As paint runs out of a spray gun's cup, air must get in through the lid, but splashes must not get out. This part covers the lid's vent. Heights are in mm from the underside of the lid's top.

- The vent is a 1.5 hole, 3.5 off the lid's centre, through a central spigot.
- The spigot is 14.5 across and ends at 18, with a bead 14.9 across at 14.2.
- Below it is a collar 19.7 across, from 7.5 to 11.2, with a bead 20 across at 10.8.
- Paint leaves at up to 0.3 litre a minute.
- Gloved fingers pull the cover off for cleaning and push it back. It must not get lost while off.
- Paints and gun wash.
- 10,000 a year, as cheap as possible.

One moulding in LDPE does it all: cover, strap and anchor ring. LDPE is soft enough to stretch over the lid's beads and to bend at the strap.

The cover's bore is about 14.4 mm at the spigot's bead, so it stretches 0.5 mm and grips. Its mouth widens to 15.4 mm to find the spigot. The anchor ring, 19.3 mm inside, snaps below the collar's bead and stays there. A strap 4 mm wide and 0.8 mm thick joins the two in a loop. A 22 mm flange at the top gives gloved fingers an edge to pull.

The air hole is 1.5 mm and lies in the centre, 3.5 mm from the lid's hole. A splash has to turn twice, through a 1.2 mm space above the spigot. At 0.3 litre a minute the air moves at only about 3 m/s through the hole, so the cup does not starve.

The part in FreeCAD (millimetres):

```python
"""Vent cap."""

import math

import FreeCAD as App
import Part
from FreeCAD import Vector

COLLAR_TOP = 11.2
VENT_D = 1.5
VENT_CAP, VENT_TOP = [(17.4, COLLAR_TOP), (17.4, 17.4), (21.4, 17.6), (22, 18.4), (21.4, 19.4)], 21
VENT_ROOM = [(15.4, COLLAR_TOP), (14.45, 12.3), (14.2, 19.2)]  # stretches over the spigot's bead
TETHER_RING = [(19.35, 9.3), (23, 9.4), (23, 10.4), (19.25, 10.5)]
STRAP_T, STRAP_W = 0.8, 4
STRAP, TAB = [(10, 18.6), (17, 18.4), (22, 13.8), (18.5, 8.9), (10.5, 9.9)], [(-10.5, 9.9), (-15.5, 9.9)]


def spin(profile):
    """Revolves a profile, closed along its axis."""
    return hoop([(0, profile[0][1]), *profile, (0, profile[-1][1])])


def hoop(section):
    """Revolves a closed section of (diameter, z) points about the z axis."""
    points = [Vector(d / 2, 0, z) for d, z in section]
    outline = Part.makePolygon(points + points[:1])
    return Part.Face(outline).revolve(Vector(0, 0, 0), Vector(0, 0, 1), 360)


def dome(d, low, high):
    rise = high - low
    r = ((d / 2) ** 2 + rise**2) / (2 * rise)
    a = math.asin(d / 2 / r) / 2
    top, rim, centre = Vector(0, 0, high), Vector(d / 2, 0, low), Vector(0, 0, low)
    middle = Vector(r * math.sin(a), 0, high - r + r * math.cos(a))
    outline = Part.Wire([
        Part.Arc(top, middle, rim).toShape(),
        Part.LineSegment(rim, centre).toShape(),
        Part.LineSegment(centre, top).toShape(),
    ])
    return Part.Face(outline).revolve(Vector(0, 0, 0), Vector(0, 0, 1), 360)


def strap():
    """Sweeps the strap's thickness along its curve, then extrudes it to its width."""
    x, z = STRAP[0]
    y = -STRAP_W / 2
    curve = Part.BSplineCurve()
    curve.interpolate(
        Points=[Vector(px, y, pz) for px, pz in STRAP],
        InitialTangent=Vector(1, 0, 0),
        FinalTangent=Vector(-1, 0, 0),
    )
    path = Part.Wire([curve.toShape()])
    pen = Part.makePolygon([Vector(x, y, z - STRAP_T / 2), Vector(x, y, z + STRAP_T / 2)])
    ribbon = path.makePipeShell([pen], False, False)
    return [Part.Face(face.OuterWire).extrude(Vector(0, STRAP_W, 0)) for face in ribbon.Faces]


cap = spin(VENT_CAP).fuse(dome(*VENT_CAP[-1], VENT_TOP)).cut(spin(VENT_ROOM))

tab = Part.makeBox(
    TAB[0][0] - TAB[1][0], STRAP_W, STRAP_T, Vector(TAB[1][0], -STRAP_W / 2, TAB[1][1] - STRAP_T / 2)
)
cap = cap.multiFuse([hoop(TETHER_RING), *strap(), tab])

result = cap.cut(Part.makeCylinder(VENT_D / 2, VENT_TOP + 1)).removeSplitter()
Part.show(result)
```
